Design the outer half of a toy robot's left thigh, which swings ±10° and carries half of the knee; positions are in mm from the knee axis and from the seam with the inner half. The boot has an 8.2 mm hole on that axis in a face 15 from the seam, and outside it a round pocket 23.5 across; a 4 mm steel pin runs through the knee and ends 22.5 from the seam, and a round cap 16.7 across with a 2.9 mm peg covers the joint. The inner half's 2.6 mm tapping screws reach 5 past the seam, through 4.8 mm sockets 1.3 deep, at 70.5 above the axis, at 20 above and 5 ahead, and at 25 above and 11 behind, while a trim pad needs 3 mm holes 2 ahead, at 32 and 58 above. A 90 N pull on the boot puts 45 N on this side, two motor leads pass inside, and 100,000 are needed a year.

The knee decides this part. A 22 mm round ear hangs below the thigh into the boot's pocket, and from it a stub reaches inward, just over 8 mm across where it enters the boot's hole by 3 mm. Plastic alone would bend there, so the steel pin runs up the stub and is held closely over its last 3.8 mm. At 45 N that seat sees 45 / (4 × 3.8) = 3.0 MPa.

ABS suits the shell: it is tough, takes tapping screws and lets the trim be glued on. Walls are 2 mm, but only 1.3 mm round the stub's root, under the cap; the inside stays open for the leads. The ear is hollow, to avoid a thick lump that would sink.

Three bosses, 5.6 mm across at the seam, take the screws, with short spigots that align the halves. A recess 1 mm deep and 17 mm across takes the cap, whose peg enters a hole behind the pin. All of it draws along the knee axis, so a plain two-part mould does.

The part in CadQuery (millimetres):

```python
"""Left thigh outer.

X runs backward, Y up and Z outward from the seam; the knee axis lies at X = 0, Y = 112.
"""

import math
import cadquery as cq

WALL = 2.0
THICK_WALL = 2.3
DRAFT, RIB_DRAFT, PIN_DRAFT = 1.5, 0.6, 0.7  # flanks lean so far
PLAY = 0.2  # of a moulded journal
FAR = 60  # beyond every shell
KNEE_Y, THIGH_X, BOOT_X = 112, 50, 59
# height, front, back, depth and roundness of each section
THIGH = [(116.5, -33, 18, 24, 3.2), (130, -32, 20, 22, 3.2), (146, -30, 22, 17.5, 3.2), (165, -26.5, 22, 13.5, 3.2),
         (178, -21.5, 18.5, 11, 3), (185, -13.5, 12, 8, 2.8), (188, -6, 5, 4.5, 2.6)]
KNEE_D, KNEE_EAR = 22, (19.5, 27)
TONGUE_Z = 6
BOSS_D, PILOT_D = 5.4, 2.1
SPIGOT_D, SPIGOT = 4.6, 1.2
PEG_D = 3
THIGH_SCREWS = [(0, 182.5), (-5, 132), (11, 137)]
PILOT_DEPTH = 21  # as deep as a slender core pin reaches
PAD_PEGS = [(-2, 144), (-2, 170)]
KNEE_STUB_D, KNEE_PIN, KNEE_PIN_FROM, KNEE_SEAT = 8, (4, 50), -27.5, 4  # a steel pin runs through both stubs and takes their bending
KNEE = (0, KNEE_Y)


def sin(degrees):
    return math.sin(math.radians(degrees))


def cos(degrees):
    return math.cos(math.radians(degrees))


def tan(degrees):
    return math.tan(math.radians(degrees))


def smooth(rows, count):
    """Rows at even steps, on curves that pass through the given ones and never overshoot them."""
    steps = [math.hypot(b[0] - a[0], max(abs(v - u) for u, v in zip(a[1:4], b[1:4]))) for a, b in zip(rows, rows[1:])]
    rates = [[(v - u) / h for u, v in zip(a, b)] for a, b, h in zip(rows, rows[1:], steps)]
    slopes = [rates[0], *([2 * p * q / (p + q) if p * q > 0 else 0 for p, q in zip(a, b)] for a, b in zip(rates, rates[1:])), rates[-1]]
    out = []
    for i in range(count):
        s, k = i * sum(steps) / (count - 1), 0
        while k < len(steps) - 1 and s > steps[k]:
            s, k = s - steps[k], k + 1
        t, h = s / steps[k], steps[k]
        out.append([(1 + 2 * t) * (1 - t) ** 2 * a + t * (1 - t) ** 2 * h * p + t * t * (3 - 2 * t) * b + t * t * (t - 1) * h * q
                    for a, b, p, q in zip(rows[k], rows[k + 1], slopes[k], slopes[k + 1])])
    return out


def inset_rows(rows, inset):
    """The rows of the surface that lies so far inside, open below."""
    if not inset:
        return rows
    fine = smooth(rows, 1500)
    low, high = rows[0][0] - inset, rows[-1][0] - inset
    out = []
    for row in smooth(rows, 40):
        y = low + (row[0] - rows[0][0]) * (high - low) / (rows[-1][0] - rows[0][0])
        at = max(y, rows[0][0])
        near = [(q, math.sqrt(max(inset ** 2 - (q[0] - at) ** 2, 0))) for q in fine if abs(q[0] - at) <= inset + 1e-6]
        out.append((y, max(q[1] + d for q, d in near), *(min(q[k] - d for q, d in near) for k in (2, 3)), row[4]))
    return out


def section(y, x0, x1, depth, n, base, slope, tilt):
    """Half a rounded outline from the base line to its depth; slope is the draft of its flanks, tilt that of an end."""
    middle, half, high = (x0 + x1) / 2, (x1 - x0) / 2, depth - base
    lean = min(slope * high, 0.6 * half)
    fine = []
    for k in range(401):
        c, rise = cos(k * 0.45), sin(k * 0.45) ** (2 / n) if 0 < k < 400 else 0
        fine.append(cq.Vector(middle + (half - lean * rise) * math.copysign(abs(c) ** (2 / n), c), y + tilt * high * rise, base + high * rise))
    run = [0]
    for a, b in zip(fine, fine[1:]):
        run.append(run[-1] + (b - a).Length)
    points = [fine[0]]
    for k in range(1, 16):
        s = run[-1] * k / 16
        i = sum(r <= s for r in run) - 1
        points.append(fine[i] + (fine[i + 1] - fine[i]) * ((s - run[i]) / (run[i + 1] - run[i])))
    points.append(fine[-1])
    ways = [cq.Vector(-lean, way * tilt * high, way * high).normalized() * (run[-1] / 16) for way in (1, -1)]
    curve = cq.Edge.makeSpline(points, tangents=ways, parameters=list(range(17)), scale=False)
    return cq.Wire.assembleEdges([curve, cq.Edge.makeLine(fine[-1], fine[0])])


def body(rows, inset=0):
    """The drafted half of a sculpted body, reaching a little past its seam; with inset, the same surface further in."""
    rows = inset_rows(rows, inset)
    rows = smooth(rows, min(4 * len(rows) - 4, 24))
    wires = []
    for k, row in enumerate(rows):
        a, b = rows[max(k - 1, 0)], rows[min(k + 1, len(rows) - 1)]
        steep = min(math.hypot(1, max(abs(b[1] - a[1]), abs(b[2] - a[2])) / (b[0] - a[0])), 4)
        tilt = tan(DRAFT) * (1 - 2 * k / (len(rows) - 1))
        wires.append(section(*row, -0.8 - 0.3 * inset, tan(DRAFT) * steep, tilt))
    return cq.Solid.makeLoft(wires)


def post(at, d, z0, z1, draft=0):
    """A round post or pin along Z, d across at z0, narrowing by its draft toward z1."""
    plane = cq.Plane((*at, z0), (cos(37), sin(37), 0), (0, 0, z1 - z0))
    high = abs(z1 - z0)
    if draft:
        solid = cq.Solid.makeCone(d / 2, d / 2 - high * tan(draft), high)
    else:
        solid = cq.Solid.makeCylinder(d / 2, high)
    return solid.moved(cq.Location(plane))


def depth_at(rows, x, y):
    """How deep a sculpted body is at that place."""
    _, x0, x1, depth, n = min(smooth(rows, 200), key=lambda row: abs(row[0] - y))
    return depth * max(1 - abs((2 * x - x0 - x1) / (x1 - x0)) ** n, 0) ** (1 / n)


def pilot_hole(at, room):
    """A pilot hole, cored up to the wall."""
    line = cq.Edge.makeLine(cq.Vector(*at, 0), cq.Vector(*at, FAR))
    ceiling = max([v.Center().z for v in line.intersect(room).Vertices()] + [7])
    return post(at, PILOT_D + 0.1, -2, min(ceiling - 0.5, PILOT_DEPTH), 0.5)


near, far = KNEE_EAR
tongue = TONGUE_Z - (THIGH_X - BOOT_X)
floor = KNEE_PIN_FROM + KNEE_PIN[1] + PLAY
land = floor - KNEE_SEAT

# the hollow leaves the screw bosses standing
room = body(THIGH, WALL)
cavity = cq.Workplane(obj=room)
for at in THIGH_SCREWS:
    cavity = cavity.cut(post(at, BOSS_D, -9, FAR, -0.5))

beyond_seam = cq.Workplane("XY", origin=(0, 100, 0)).rect(400, 600).extrude(-FAR)

# the shell, and the round ear that hangs below it
thigh = (
    cq.Workplane(obj=body(THIGH))
    .cut(cavity)
    .union(post(KNEE, KNEE_D, near, far, 2))
    .cut(beyond_seam)
    .cut(post(KNEE, KNEE_D - 3.6, near - 2, far - THICK_WALL, 2))
)

# the knee's stub and the bore for its pin
thigh = (
    thigh
    .union(post(KNEE, KNEE_STUB_D + 2, far - 1, tongue + 0.3, PIN_DRAFT))
    .union(post(KNEE, KNEE_STUB_D + 0.06, tongue + 1, tongue - 3, 1))
    .cut(post(KNEE, KNEE_PIN[0] + 0.02, floor, land))
    .cut(post(KNEE, KNEE_PIN[0] + 0.02, land, 0, -RIB_DRAFT))
    .cut(post(KNEE, PEG_D - 0.05, floor, FAR, -PIN_DRAFT))
)

for at in THIGH_SCREWS:
    thigh = thigh.union(post(at, SPIGOT_D + 0.05, 1, -SPIGOT, 1))

thigh = thigh.cut(post(KNEE, KNEE_D - 5, far - 1, FAR))
for at in PAD_PEGS:
    thigh = thigh.cut(post(at, PEG_D, depth_at(THIGH, *at) - 8, FAR))

for at in THIGH_SCREWS:
    thigh = thigh.cut(pilot_hole(at, room))

result = thigh
```
